A free-running front wheel, 32 mm over its tyre and 5.7 mm long at the hub, has to be carried under the nose of a 65 g toy car and turned by hand to trim the course. The datum is the M2 steering screw where it leaves the underside of a 0.9 mm floor: the wheel's 2 mm axle crosses 28.1 mm ahead and 20.2 mm below, with collars 25.5 mm apart, and behind the screw the floor has a curved slot between radii of 4 and 7.7 mm, whose ends are placed to stop a 5 mm wide tang at 20 degrees each way. A finger may push 5 N sideways at the axle, so allow 0.15 N m against a stop. Floors are dry and hard, and 2,000 are wanted each year.

Two cheeks with a web between them make a fork, and 25 mm PVC trunking has that section. A 36 mm length, open side down, takes the axle in 2.1 mm holes reamed in line, 31 mm along and 4.5 mm below the top. The cheeks are 25 mm over their outsides, which leaves 0.5 mm of float between the collars. A 9 mm slot in the web, open at the front, lets the tyre stand through.

The web runs on behind as a tongue, bent hot by 32 degrees so that it lies flat under the floor while the fork slopes down to the axle. It tapers from 23 mm wide at the bend to 5 mm at its end, where it turns up as the tang.

The tang meets the slot's ends about 6 mm from the screw, so 0.15 N m becomes 25 N on roughly 0.9 mm², near 30 MPa. All cuts are made flat, before bending.

The part in CadQuery (millimetres):

```python
"""Fork. x runs along the web from the corner of the tongue's bend; the web's top is z = 0."""

from math import cos, radians, sin, tan
import cadquery as cq

WALL = 0.9
HALF = 12.5
ROOF, FLOOR = 12, -4
DECK = FLOOR + WALL  # the upper face of the car's floor
CHANNEL_DEPTH = ROOF - DECK
CREASE_DEPTH, NECK_DEPTH, HOOK_DEPTH = 11.2, 12.4, 13.8
NECK_HALF = 11
HOOK = 0.3  # how far each hook stands out from its lip
CUTTER_R = 1  # milled inside corners
BEARING_HOLE = 2.1
SCREW_HOLE = 2.2
FORK_ROOT, FORK_BEND = 49.2, 32
FORK_LENGTH, FORK_RAKE = 36, 13
FORK_AXLE, FORK_AXLE_DEPTH = 31, 4.5
SLOT_FROM, SLOT_HALF = 7.6, 4.5
TIP_CLIP_LENGTH, TIP_HALF = 5, 8.5
CHEEK_FROM, CHEEK_KNEE, CHEEK_HEEL = 1.5, 6.5, 13
TONGUE_LENGTH, TONGUE_HALF = 8.5, 11.5
PIVOT = 45
TANG_HALF, TANG_NECK, TANG_RISE = 2.5, 0.5, 1.5  # the tongue's end turns up through the floor's slot


def tan_of(angle):
    return tan(radians(angle))


def setback(angle, radius):
    """From a bend's corner to where its arc begins."""
    return radius * tan_of(abs(angle) / 2)


def both_sides(points):
    """Closes a half outline about its first coordinate's zero."""
    return [*points, *[(-a, b) for a, b in reversed(points)]]


def channel_outline(top):
    """The channel's corners in (left, up): web, walls, and necked lips that end in hooks."""
    inner, foot = NECK_HALF - WALL, top - CHANNEL_DEPTH
    return both_sides([
        (HALF - WALL, top - WALL), (HALF - WALL, top - CREASE_DEPTH + WALL / 2), (inner, top - NECK_DEPTH + WALL / 2),
        (inner, foot), (NECK_HALF, foot), (NECK_HALF + HOOK, foot + HOOK), (NECK_HALF + HOOK, top - HOOK_DEPTH),
        (NECK_HALF, top - HOOK_DEPTH), (NECK_HALF, top - NECK_DEPTH), (HALF, top - CREASE_DEPTH), (HALF, top)])


def chord(radius, bend, direction):
    """From an arc's start to its end."""
    length = 2 * radius * sin(radians(abs(bend) / 2))
    return length * cos(radians(direction)), length * sin(radians(direction))


def strip_section(plane, runs):
    """A bent strip seen edge on, from the origin along +x. runs: (flat, bend, inner radius); a positive bend folds up."""
    section, heading = cq.Workplane(plane), 0
    for flat, bend, radius in runs:
        section = section.polarLine(flat, heading)
        if bend:
            under = radius + WALL if bend > 0 else radius
            section = section.tangentArcPoint(chord(under, bend, heading + bend / 2))
            heading += bend
    section = section.polarLine(WALL, heading + 90)
    for flat, bend, radius in reversed(runs):
        if bend:
            upper = radius if bend > 0 else radius + WALL
            section = section.tangentArcPoint(chord(upper, bend, heading - bend / 2 + 180))
            heading -= bend
        section = section.polarLine(flat, heading + 180)
    return section.close()


bent = True

bend_from = setback(FORK_BEND, 2 * WALL)
allowance, flat = radians(FORK_BEND) * 1.5 * WALL, TONGUE_LENGTH + TANG_NECK - bend_from
runs = [(WALL, FORK_BEND, WALL), (flat, -90, WALL), (TANG_RISE, 0, 0)]
if not bent:
    runs = [(sum(run + radians(abs(bend)) * 1.5 * WALL for run, bend, radius in runs), 0, 0)]
tongue = cq.Plane.XY().rotated((0, -FORK_BEND, 0)) if bent else cq.Plane((2 * bend_from - allowance, 0, 0))

channel = (
    cq.Workplane("YZ")
    .polyline(channel_outline(0)).close()
    .extrude(FORK_LENGTH)
    .edges("|X and >Z").fillet(WALL)
)

cheeks = (
    cq.Workplane("XZ")
    .polyline([
        (bend_from + WALL, 0), (bend_from + WALL, -WALL), (CHEEK_FROM, -WALL), (CHEEK_KNEE, -CREASE_DEPTH), (CHEEK_HEEL, -CHANNEL_DEPTH),
        (FORK_LENGTH - CHANNEL_DEPTH * tan_of(FORK_RAKE), -CHANNEL_DEPTH), (FORK_LENGTH, 0)]).close()
    .pushPoints([(FORK_AXLE, -FORK_AXLE_DEPTH)]).circle(BEARING_HOLE / 2)
    .extrude(2 * HALF, both=True)
)

# the wheel's slot, with clipped tips
slot = (
    cq.Workplane("XY", origin=(0, 0, -WALL))
    .polyline([(x, y) for y, x in both_sides([(TIP_HALF, FORK_LENGTH), (SLOT_HALF, FORK_LENGTH - TIP_CLIP_LENGTH), (SLOT_HALF, SLOT_FROM)])]).close()
    .extrude(2 * WALL)
    .edges("|Z and <X").fillet(CUTTER_R)
)

# tongue, and the tang at its end
strip = strip_section(
    cq.Plane(origin=(bend_from + WALL, 0, 0), xDir=(-1, 0, 0), normal=(0, -1, 0)), runs
).extrude(TONGUE_HALF, both=True)

corners = [(-2 * WALL, TONGUE_HALF), (-2 * TONGUE_LENGTH, TONGUE_HALF), (-2 * TONGUE_LENGTH, TANG_HALF), (-TONGUE_LENGTH, TANG_HALF)]
trim = (
    cq.Workplane(tongue).workplane(offset=-WALL)
    .polyline(corners).close()
    .polyline([(x, -y) for x, y in corners]).close()
    .pushPoints([(PIVOT - FORK_ROOT, 0)]).circle(SCREW_HOLE / 2)
    .extrude(3 * WALL + TANG_RISE)
)

fork = channel.intersect(cheeks).cut(slot).union(strip).cut(trim)

result = fork
```
